High on the right side of a greenhouse robot's mast, a stereo camera with a lamp must look out at 45° between straight ahead and the crop row, in damp air with drips. Take the mast's side face, its front plane and the camera's centre height as datum: the mast's front corner is bevelled 37 × 37 mm, its side has M4 threads 58 mm back at 52 mm below and 42 mm above, and a 14 mm cable hole 58 mm back and 28 mm below. The 198 g camera has an upright 140 × 54 mm face plate, centred 26 mm out and 1 mm back, eight holes for 2.9 mm screws, and a body of 117 × 33 mm that reaches 30 mm inward; its cable is plugged in by hand, into the body's side that faces out and back, 24 mm inward and 28 mm below centre; 40 boxes a year.

A slanted camera face, a bevelled mast corner and a hollow inside make an awkward shape to fold or mill, and 40 a year won't pay for a mould. I print it in black PA12 powder with 3 mm walls, which needs no draft and no supports.

The box wraps round the mast's bevel but stays about 0.3 mm clear of it, so it seats on the side face alone. Its slanted face is 59 mm wide and 148 mm high, just more than the camera's plate, with an opening of 118 × 34 mm for the body. Bosses of 7.5 mm behind the face give the screws 12 mm of depth.

The cable is plugged in through an opening of 34 × 60 mm in the slanted rear wall, from 57 mm below the camera's centre to 3 mm above. It faces the socket, 26 mm inside the wall. From an opening in front, a hand can't get there: the socket is on the far side of the body, and the gap of 10.6 mm behind the body is too narrow for a finger. The socket sits toward one side of the wall: an opening 30 mm wide would have its edge 2 mm from the socket's middle, this one has it 4 mm away, so a plug 8 mm wide goes straight in.

The two mounting screws are inside. Screw and key reach the lower one through the same opening, and the upper one through a 9 mm hole above it.

Left open, both would let drips in, so one cover plate closes them on a foam gasket. Its two bosses, 64 mm below the camera's centre and 60 mm above, stand 2 mm out from the wall, so that the plate squeezes 3 mm foam by a third. I ask the plate's designer for 40 × 146 mm of 1.5 mm sheet, centred on this wall, with a 3.4 mm hole at each boss and a foam frame 3 mm wide along its edge.

A 5 mm hole drains the floor. Without it, water could stand 15 mm deep below the opening and reach the camera's body. The hole is 12 mm out from the mast's side, so it doesn't drip into the fruit tray below, which begins 33 mm out.

The part in OpenSCAD (millimetres):

```openscad
// Right head box.

$fn = 96;
eps = 0.01;

MAST_FACE = 90;
MAST_SIDE = 127;
BEVEL = MAST_SIDE - MAST_FACE;
HEAD_RIGHT = [174, 1543, 1691];  // reach, underside, top
HEAD_FRONT = -20;
HEAD_SLANT = 42;
HEAD_BACK = 74;
HEAD_WALL = 3;
HEAD_Z = 1618;
HEAD_DUCT = [58, 1590];
HEAD_COVER_T = 1.5;  // the cover
SEAM = 2;            // the squeezed foam under it

CLEARANCE = 4.5;  // M4
PILOT = 2.3;      // 2.9 tapping screws
BOSS = 7.5;
BOSS_DEPTH = 12;

HEAD_SCREWS = [for (z = [1566, 1660]) [HEAD_DUCT[0], z - HEAD_Z]];  // y, z
HEAD_CAMERA_SCREWS = [
    for (u = [-63, 0, 63], v = [-22, 22]) [u, v],
    for (u = [-65, 65]) [u, 0]
];
HEAD_COVER_SCREWS = [[-64, 0], [60, 0]];
HEAD_COVER_SCREW_LENGTH = 9.5;

reach = HEAD_RIGHT[0] - MAST_SIDE;
zs = [HEAD_RIGHT[1] - HEAD_Z, HEAD_RIGHT[2] - HEAD_Z];
w = HEAD_WALL;
inner = 1 - BEVEL;
skew = w * tan(22.5);
front_r = 1.5;
back_r = 3;

function arc(centre, r, from, to, steps = 12) =
    [for (i = [0:steps]) let (a = from + (to - from) * i / steps)
        centre + r * [cos(a), sin(a)]];

// Middle of the slanted front wall: x up, z out
module at_camera() {
    translate([reach - HEAD_SLANT / 2, HEAD_FRONT + HEAD_SLANT / 2, 0])
        rotate([0, -90, 135]) children();
}

// Middle of the slanted rear wall: x up, z out
module at_port() {
    translate([reach - 15, HEAD_BACK - 15, 0])
        rotate([0, -90, -135]) children();
}

// Cylinders from z = top down to z = bottom
module pins(points, d, bottom, top) {
    for (p = points)
        translate([p[0], p[1], bottom]) cylinder(d = d, h = top - bottom);
}

// Cylinders along x; points give y and z
module x_pins(points, d, from, to) {
    for (p = points)
        translate([from, p[0], p[1]]) rotate([0, 90, 0]) cylinder(d = d, h = to - from);
}

module rounded_rectangle(size, r) {
    offset(r = r) square([size[0] - 2 * r, size[1] - 2 * r], center = true);
}

module outline() {
    polygon(concat(
        [[inner, 0.6]],
        arc([inner + front_r, HEAD_FRONT + front_r], front_r, 180, 270),
        [[reach - HEAD_SLANT, HEAD_FRONT], [reach, HEAD_FRONT + HEAD_SLANT]],
        arc([reach - back_r, HEAD_BACK - 30 - back_r * tan(22.5)], back_r, 0, 45),
        arc([reach - 30 - back_r * tan(22.5), HEAD_BACK - back_r], back_r, 45, 90),
        [[0, HEAD_BACK], [0, BEVEL - 0.4]]
    ));
}

module cavity() {
    polygon([
        [inner + w, 0.6 - skew],
        [inner + w, HEAD_FRONT + w],
        [reach - HEAD_SLANT - skew, HEAD_FRONT + w],
        [reach - w, HEAD_FRONT + HEAD_SLANT + skew],
        [reach - w, HEAD_BACK - 30 - skew],
        [reach - 30 - skew, HEAD_BACK - w],
        [w, HEAD_BACK - w],
        [w, BEVEL - 0.4 - skew]
    ]);
}

module shell() {
    difference() {
        translate([0, 0, zs[0]]) linear_extrude(zs[1] - zs[0]) outline();
        translate([0, 0, zs[0] + w]) linear_extrude(zs[1] - zs[0] - 2 * w) cavity();
    }
}

difference() {
    union() {
        shell();
        // camera bosses, rooted in the wall
        at_camera() pins(HEAD_CAMERA_SCREWS, BOSS, -BOSS_DEPTH, -w / 2);
        // cover bosses stand out by SEAM
        at_port() pins(HEAD_COVER_SCREWS, BOSS, SEAM - BOSS_DEPTH, SEAM);
    }

    // camera window and its screws
    at_camera() {
        translate([0, 0, -14]) linear_extrude(14 + eps) rounded_rectangle([118, 34], 3);
        pins(HEAD_CAMERA_SCREWS, PILOT, -BOSS_DEPTH - eps, eps);
    }

    x_pins(HEAD_SCREWS, CLEARANCE, -eps, w + eps);
    x_pins(HEAD_SCREWS, 9, w + 10, w + reach);  // for screw and key
    x_pins([[HEAD_DUCT[0], HEAD_DUCT[1] - HEAD_Z]], 14, -eps, w + eps);
    pins([[12, 40]], 5, zs[0] - eps, zs[0] + w + eps);  // drain

    at_port() {
        // to plug the camera in, and for the lower screw
        translate([-27, 0, -2 * w]) linear_extrude(2 * w + eps) rounded_rectangle([60, 34], 4);
        pins(HEAD_COVER_SCREWS, PILOT, SEAM - (HEAD_COVER_SCREW_LENGTH - HEAD_COVER_T + 1.5), SEAM + eps);
    }
}
```
